At the lower end of a drone's landing leg, a part is wanted that spreads the load on soft ground and holds a rubber sole, 42 mm across and 2 mm thick, flat on the floor. The leg is a 22 mm tube with a 3 mm wall, leaning 40.8° from vertical; its axis passes 8 mm above the floor directly over the sole's centre, and its square-cut end lies 8 mm up the axis from that point. A hard touchdown brings 1,500 N vertically, outdoors from 0 to 60 °C, and 400 pieces are needed each year.

The slanted socket on a level base would need an angled core in a mould. I sinter it in PA12, which is tough enough for knocks and needs no tool.

The base is a 44 mm disc, 5 mm thick, with a bevelled upper edge. It covers the sole with 1 mm to spare and presses on the ground with about 1 MPa.

A tapered collar rises along the leg and surrounds it for 16 mm on the axis. Its 22.3 mm bore leaves 0.15 mm for glue all round. The collar is thickest near the base, where the leg tries to lever it open, and thins towards the top.

The leg's square end rests on a solid floor, so thrust doesn't depend on glue: 1,136 N along the axis on 179 mm² of tube gives 6 MPa. Under the tube's lowest corner nearly 5 mm of nylon remains.

CAD program (FreeCAD, mm):

```python
"""Foot."""

import math
import FreeCAD as App
import Part
from FreeCAD import Vector

BOND = 0.15  # glue line
ANKLE_Z, SPLAY, RAKE = 8, 40, 8.6
LEG_D = 22
LEG_START = 8
FOOT_D, FOOT_T, SOLE_T = 44, 5, 2


def pin(d, z0, z1):
    return Part.makeCylinder(d / 2, z1 - z0, Vector(0, 0, z0))


LEG_LEAN = math.degrees(math.acos(math.cos(math.radians(SPLAY)) * math.cos(math.radians(RAKE))))

along = App.Placement(Vector(0, 0, ANKLE_Z), App.Rotation(Vector(1, 0, 0), LEG_LEAN)).toMatrix()

socket = Part.makeCone(LEG_D / 2 + 4, LEG_D / 2 + 1.4, 38, Vector(0, 0, -14)).transformed(along)
below = Part.makeBox(100, 100, 50, Vector(-50, -50, SOLE_T + 1 - 50))
socket = socket.cut(below)

foot = pin(FOOT_D, SOLE_T, SOLE_T + 3)
foot = foot.fuse(Part.makeCone(FOOT_D / 2, FOOT_D / 2 - 2, FOOT_T - 3, Vector(0, 0, SOLE_T + 3)))

part = foot.fuse(socket).removeSplitter()
part = part.cut(pin(LEG_D + 2 * BOND, LEG_START - 0.1, 40).transformed(along))

result = part.removeSplitter()
Part.show(result)
```
